Each end of a tiller's rotor needs an adapter between its tube and a removable stub shaft. The tube is 60 mm outside with a 4 mm wall, and the part is welded to it. The stub's flat face, also 60 mm across, lies 24 mm beyond the tube's end. It has a 28 mm pilot 7 mm long and two 8 mm dowels that stand out 8 mm on a 42 mm circle. One M12 bolt comes through the stub from outside and reaches 36 mm past its face. A slip clutch limits the torque to 150 N·m, with sand and stones as the cause. The stub must run true and come off for bearing changes. Make 40 a year.

Centring, driving and clamping are kept apart here, so that none of them depends on another. The disc is turned from S355 bar, which welds well to the tube.

A plug 51.6 mm across and 14 mm long enters the tube with 0.4 mm of play and lines the disc up for welding. The 24 mm thick head butts against the tube's end, with a 1 mm chamfer at the joint for the weld.

In the outer face, a 28 mm recess 8 mm deep takes the pilot with 1 mm to spare, so the flat faces meet first. Two 8.1 mm holes, 10 mm deep, take the dowels. At 150 N·m each dowel carries 150 / 0.042 = 3.6 kN, or 56 MPa on its 8 mm of length.

The M12 thread runs through the remaining 30 mm. The bolt fills at least 27 mm of it, more than twice its diameter, so it can be undone often.

CAD program (FreeCAD, mm):

```python
"""Rotor disc. Welded into the tube's end. A pilot centres the stub, two dowels drive it, and one bolt draws it in"""

import FreeCAD as App
import Part
from FreeCAD import Vector
from math import cos, radians, sin

ROTOR_TUBE = (60, 4)
DISC_T = 24
DISC_PLUG = 14
STUB_PILOT = (28, 7)
DOWEL = (8, 16)
DOWEL_CIRCLE = 42


def lathe(points):
    """A half section (radius, z) revolved about Z; a point's third number chamfers that corner."""
    corners = []
    for before, p, after in zip(points[-1:] + points[:-1], points, points[1:] + points[:1]):
        here = Vector(p[0], 0, p[1])
        if len(p) > 2:
            corners += [here + (Vector(q[0], 0, q[1]) - here).normalize() * p[2] for q in (before, after)]
        else:
            corners.append(here)
    face = Part.Face(Part.makePolygon(corners + corners[:1]))
    turned = face.revolve(Vector(0, 0, 0), Vector(0, 0, 1), 360)
    return Part.makeSolid(turned.Shells[0])


def polar(origin, radius, angle):
    return origin[0] + radius * cos(radians(angle)), origin[1] + radius * sin(radians(angle))


def circle_of(pitch_d, count, start=0, centre=(0, 0)):
    return [polar(centre, pitch_d / 2, start + 360 * k / count) for k in range(count)]


def blind_hole(d, depth):
    """Drilled down from z = 0, with the drill's point."""
    return lathe([(0, 0), (d / 2, 0), (d / 2, -depth), (0, -depth - 0.3 * d)])


DOWELS = circle_of(DOWEL_CIRCLE, 2, 90)

r, plug, (pilot, deep) = ROTOR_TUBE[0] / 2, ROTOR_TUBE[0] / 2 - ROTOR_TUBE[1] - 0.2, STUB_PILOT
disc = lathe([
    (6, -DISC_PLUG),
    (plug, -DISC_PLUG, 1),
    (plug, 0),
    (r, 0, 1),
    (r, DISC_T, 1),
    (pilot / 2, DISC_T, 1),
    (pilot / 2, DISC_T - deep - 1),
    (6, DISC_T - deep - 1),
])
for x, y in DOWELS:
    hole = blind_hole(DOWEL[0] + 0.1, DOWEL[1] / 2 + 2)
    disc = disc.cut(hole.translated(Vector(x, y, DISC_T)))

result = disc
Part.show(result)
```
